Design the piston of an upright, single-acting lift cylinder in a pallet truck. Oil pushes it up from below.

Datum: the seat at the cylinder's foot, on which the piston rests when down.
- Tube bore: 56.
- End stop: the rod guide's lower face, 425 above the seat, a ring from 47 to 54 across.
- Stroke: 270.
- Rod: 45 across, flat end, M20 thread 31 deep.
- Seal: u-cup 56 x 46, 6.5 high. Guide ring: split, 56 x 53, 14.8 high.
- Pressure: 15 MPa at most, 37 kN.
- The rod is guided only at the piston and at the end stop, and must stay steady at full stroke.
- Hydraulic oil, indoors.
- Quantity: 150 a year.

The length follows from the stroke: 425 - 270 = 155 mm from seat to shoulder. I turn it in one piece from C45 bar.

Only the lowest 52 mm fill the bore, at 55.8, and carry the grooves. The seal's groove is 8 wide with a floor of 46. The guide ring's is 15 wide with a floor of 53, and lies above the seal. The foot has a lead-in chamfer.

The rest is a neck 53 across. It is wider than the rod on purpose, because its shoulder has to meet the stop ring that starts at 47. The neck also keeps the guide ring 112 mm below the stop at full stroke, and that distance steadies the rod.

An M20 stud, 26 long with a relief at its root, draws the rod's flat end down on the shoulder. The lifting thrust passes through those faces and not through the thread.

The part in CadQuery (millimetres):

```python
"""Piston."""

import cadquery as cq

BEAM_Z = 166
FOOT_T = 15
MAST_Z = BEAM_Z + FOOT_T
TRAVEL = 540
BORE = 56
BARREL_TOP = 720
CYLINDER_BASE_H = 50
SPIGOT_H = 24
GLAND_IN = 40
PISTON_LOW = MAST_Z + CYLINDER_BASE_H + SPIGOT_H
PISTON_H = BARREL_TOP - GLAND_IN - TRAVEL / 2 - PISTON_LOW
PISTON_SEAL, PISTON_RING, STUD_D, STUD_L = (8, 8, 46), (28, 15, 53), 20, 26  # grooves: from, width, floor


def half_section(corners):
    """A lathe section through corners (diameter, z)."""
    return cq.Workplane("XZ").polyline([(d / 2, z) for d, z in corners]).close()


land = BORE - 0.2
grooves = [c for start, width, floor in (PISTON_SEAL, PISTON_RING) for c in ((land, start), (floor, start), (floor, start + width), (land, start + width))]
# its long neck ends the stroke at the gland
piston = half_section([(0, 0), (land - 3, 0), (land, 1.5), *grooves, (land, 52), (53, 54), (53, PISTON_H), (16.4, PISTON_H), (16.4, PISTON_H + 5), (STUD_D, PISTON_H + 5),
                       (STUD_D, PISTON_H + STUD_L - 2), (STUD_D - 4, PISTON_H + STUD_L), (0, PISTON_H + STUD_L)]).revolve(360, (0, 0, 0), (0, 1, 0))

result = piston
```
